Design the stiff core of a robot vacuum's main brush roller; 200,000 are needed a year. Along the roller's axis, measured from its middle, a driving hub ends at −78.4 mm and offers a hexagon socket, 7.3 mm across flats and 5.2 deep. At +78 mm the flange of a bearing plug lies against the core; the plug's round shank, 19.04 mm at the flange and 6 long, is pressed in. A sleeve of soft elastomer with six blades, 149 mm long and 25.6 mm in diameter under the blades, is moulded over the core and must not slip. The roller turns at 1,100 rpm, and a jam loads it with 0.19 N m. Users pull it out of the socket to cut hair off.

A solid core would be heavy and would sink as it cools, so this is a tube, 156 mm long with a 2 mm wall. It is injection moulded round one long core pin. To let the pin out, the tube tapers inside and outside alike, from 20 mm in diameter at the driven end to 23 at the open end. The wall stays even, and the sleeve takes up the taper.

ABS is stiff enough, and suitable grades of elastomer bond to it. The open end has a 19 mm bore for the plug.

The driven end is closed by a 2 mm floor with a hexagon on it, 7 mm across flats and 4.4 long. It has 0.15 mm of play on each side in the socket, so it slips in by hand. A 3.6 mm hole from inside keeps the hexagon from sinking. In a jam it sees about 3 MPa of shear.

The part in FreeCAD (millimetres):

```python
"""Roller core. Along Z, driven end first."""

import math
import FreeCAD as App
import Part
from FreeCAD import Vector

DRAFT = 0.55
ROLLER_L = 156


def narrowing(a, b):
    """How far a drafted wall moves in between levels a and b."""
    return abs(b - a) * math.tan(math.radians(DRAFT))


def peg(d, a, b):
    """A round peg from level a to level b, narrowing by the draft."""
    return Part.makeCone(d / 2, d / 2 - narrowing(a, b), abs(b - a),
                         Vector(0, 0, a), Vector(0, 0, b - a))


def turned(profile):
    """A profile of (radius, z) swept about Z."""
    points = [Vector(r, 0, z) for r, z in profile]
    face = Part.Face(Part.makePolygon(points + points[:1]))
    return face.revolve(Vector(0, 0, 0), Vector(0, 0, 1), 360)


def polar(r, angle):
    return r * math.sin(math.radians(angle)), -r * math.cos(math.radians(angle))


def hexagon(across, z):
    points = [Vector(*polar(across / math.sqrt(3), 30 + 60 * k), z) for k in range(6)]
    return Part.makePolygon(points + points[:1])


CORE_PROFILE = [(10, -ROLLER_L / 2), (11.5, ROLLER_L / 2)]

(r0, z0), (r1, z1) = CORE_PROFILE
core = turned([(0, z0), (r0, z0), (r1, z1), (r1 - 2, z1), (r0 - 2, z0 + 2), (0, z0 + 2)])

z_end = z0 - 4.4
drive = Part.makeLoft([hexagon(7, z0), hexagon(7 - 2 * narrowing(z0, z_end), z_end)], True, True)

result = core.fuse(drive).removeSplitter().cut(peg(3.6, z0 + 2, z0 - 2.8))
Part.show(result)
```
